- Joins one cheek of a robot's lower arm to its shoulder bearing and reducer.
- Datum: the arm's middle plane, measured outward along the shoulder axis.
- Cheek: bore Ø90 from 64 to 71, outer face at 71 in a Ø108 recess, twelve M4 threads on Ø99, the first at 15°.
- Bearing 80 × 110 × 16 from 37 to 53, already seated when this part enters from outside. Lip seal for Ø90 from 54 to 61.
- Reducer cup, Ø63, inside: mounting face at 55, boss Ø40, eight M6 screws on Ø30 from 0°, two 4 mm pins on Ø34 at 22.5°. It needs grease.
- Input shaft Ø13 in a 10 × 26 × 8 bearing from 72 to 80. A Ø42 pulley turns from 88 outward.
- Torque 204 N·m at peak; bearing load 3.1 kN.
- 400 a year.

Bearing, reducer and input shaft must share one axis, so this is one piece of 6061-T6 with its journals and cup pilot turned in one chucking.

The bearing is already in place, so pressing would load its balls. The journal is Ø80.01 and goes in chilled: 45 K takes 80 × 45 × 23 × 10⁻⁶ = 0.083 mm off it, and it slides through. Two M4 jacking threads push it out again.

The next step, Ø89.96, is both seal track and pilot in the cheek. Bare 6061-T6, about 95 HB, is too soft for a track: the lip would wear a groove and let the reducer's grease out. So this step alone is hard-anodised 0.04 mm thick and polished, with the Ø80.01 journal, the bores, the threads and the pin holes masked. Half the layer grows outward, so the step is turned to Ø89.92 first. A 6 mm flange takes the twelve screws; each carries 204 / 0.0495 / 12 = 343 N.

Inside, a Ø70 room leaves 3.5 mm round the cup, with a 5 mm wall under the bearing. A circlip groove holds the shaft's bearing. Eight blind pockets save weight, and two ported ways serve the cup as grease inlet and vent.

The part in CadQuery (millimetres):

```python
"""Shoulder drive housing."""

import math
import cadquery as cq


def polar(r, angle, about=(0, 0)):
    return about[0] + r * math.cos(math.radians(angle)), about[1] + r * math.sin(math.radians(angle))


def bolt_circle(d, count, first=0, about=(0, 0)):
    return [polar(d / 2, first + 360 * k / count, about) for k in range(count)]


PLAY = 0.04
GRIP = 0.01
CLEAR = {3: 3.4, 4: 4.5, 5: 5.5, 6: 6.6, 8: 9}
PITCH = {3: 0.5, 4: 0.7, 5: 0.8, 6: 1, 8: 1.25, 10: 1.5, 12: 1}  # M12 is a fine thread here
JOURNAL_Y = 53
WEB_Y = (11, 21)

# CSG-25-100-2A
CUP = 63
LENGTH = 34
BOSS = 40
CUP_HOLES = bolt_circle(30, 8)
CUP_SCREW = 6
PINS = bolt_circle(34, 2, 22.5)
PIN = 4

CHEEK_Y = 71
LARGE_CIRCLE = bolt_circle(99, 12, 15)
FLANGE_Y = 77
INPUT_BEARINGS = (12, 72)
CLIP = 1.2
CUP_FACE = WEB_Y[1] + LENGTH

START, END = 37, 83
EDGE = 0.5
JOURNAL = (80 + GRIP) / 2
TRACK = (90 - PLAY) / 2  # the seal track's 89.96 is over its hard-anodised layer; it is turned to 89.92
FLANGE = 107 / 2
NECK = 34 / 2
CUP_ROOM = (CUP + 7) / 2
SEAT = (26 - GRIP) / 2


def drilled(d, core, depth, full):
    """A blind hole's body, from its mouth at the origin up to the drill's tip."""
    r, c = d / 2, core / 2
    return (
        cq.Workplane("XZ")
        .polyline([(0, 0), (r, 0), (r, depth), (c, depth), (c, full), (0, full + c * math.tan(math.radians(20)))])
        .close()
        .revolve(360, (0, 0, 0), (0, 1, 0))
    )


def from_flange(points, d, depth):
    """Flat-ended holes down from the flange's top."""
    return cq.Workplane("XY", origin=(0, 0, FLANGE_Y)).pushPoints(points).circle(d / 2).extrude(-depth)


# Corners (radius, z) of the turned outside and bore, with a chamfer on each outer edge
outside = [
    (JOURNAL - EDGE, START), (JOURNAL, START + EDGE), (JOURNAL, JOURNAL_Y),
    (TRACK - EDGE, JOURNAL_Y), (TRACK, JOURNAL_Y + EDGE), (TRACK, CHEEK_Y),
    (FLANGE - EDGE, CHEEK_Y), (FLANGE, CHEEK_Y + EDGE), (FLANGE, FLANGE_Y - EDGE), (FLANGE - EDGE, FLANGE_Y),
    (NECK, FLANGE_Y), (NECK, END - EDGE), (NECK - EDGE, END),
]
inside = [
    (CUP_ROOM + EDGE, START), (CUP_ROOM, START + EDGE), (CUP_ROOM, CUP_FACE - 1.5),
    (BOSS / 2 + EDGE, CUP_FACE - 1.5), (BOSS / 2, CUP_FACE - 1.5 + EDGE), (BOSS / 2, CUP_FACE),
    (8 + EDGE, CUP_FACE), (8, CUP_FACE + EDGE), (8, INPUT_BEARINGS[1] - 1 - EDGE), (8 + EDGE, INPUT_BEARINGS[1] - 1),
    (11, INPUT_BEARINGS[1] - 1), (11, INPUT_BEARINGS[1] - EDGE), (11 + EDGE, INPUT_BEARINGS[1]),
    (SEAT, INPUT_BEARINGS[1]), (SEAT, END - EDGE), (SEAT + EDGE, END),
]
piece = cq.Workplane("XZ").polyline(outside + inside[::-1]).close().revolve(360, (0, 0, 0), (0, 1, 0))

# Clip groove of the input bearing
piece = piece.cut(
    cq.Workplane("XY", origin=(0, 0, INPUT_BEARINGS[1] + 7.9)).circle(27.2 / 2).extrude(CLIP + 0.1)
)

# Flange screws and jacking threads
piece = piece.cut(from_flange(LARGE_CIRCLE, CLEAR[4], FLANGE_Y - CHEEK_Y + 0.5))
piece = piece.cut(from_flange(bolt_circle(99, 2, 90), 4, FLANGE_Y - CHEEK_Y + 0.5))

# Lightness
lightness = [polar(31, s * a) for s in (1, -1) for a in (36, 72, 108, 144)]
piece = piece.cut(from_flange(lightness, 16, FLANGE_Y - CUP_FACE - 4))

# Grease inlet and vent, with the grease ways under them
grease_ports = bolt_circle(CUP + 2, 2)
port = drilled(6, 6 - PITCH[6], 8, 8 + 2 * PITCH[6]).rotate((0, 0, 0), (1, 0, 0), 180)
for x, y in grease_ports:
    piece = piece.cut(port.translate((x, y, FLANGE_Y)))
piece = piece.cut(from_flange(grease_ports, 4, FLANGE_Y - CUP_FACE + 1.5 + 0.5))

# Flexspline screws
screw = drilled(CUP_SCREW, CUP_SCREW - PITCH[CUP_SCREW], 13.5, 13.5 + 2 * PITCH[CUP_SCREW])
for x, y in CUP_HOLES:
    piece = piece.cut(screw.translate((x, y, CUP_FACE)))

# Dowels
dowel = drilled(PIN, PIN - 0.2, 6.5, 6.5 + 1)
for x, y in PINS:
    piece = piece.cut(dowel.translate((x, y, CUP_FACE)))

result = piece
```
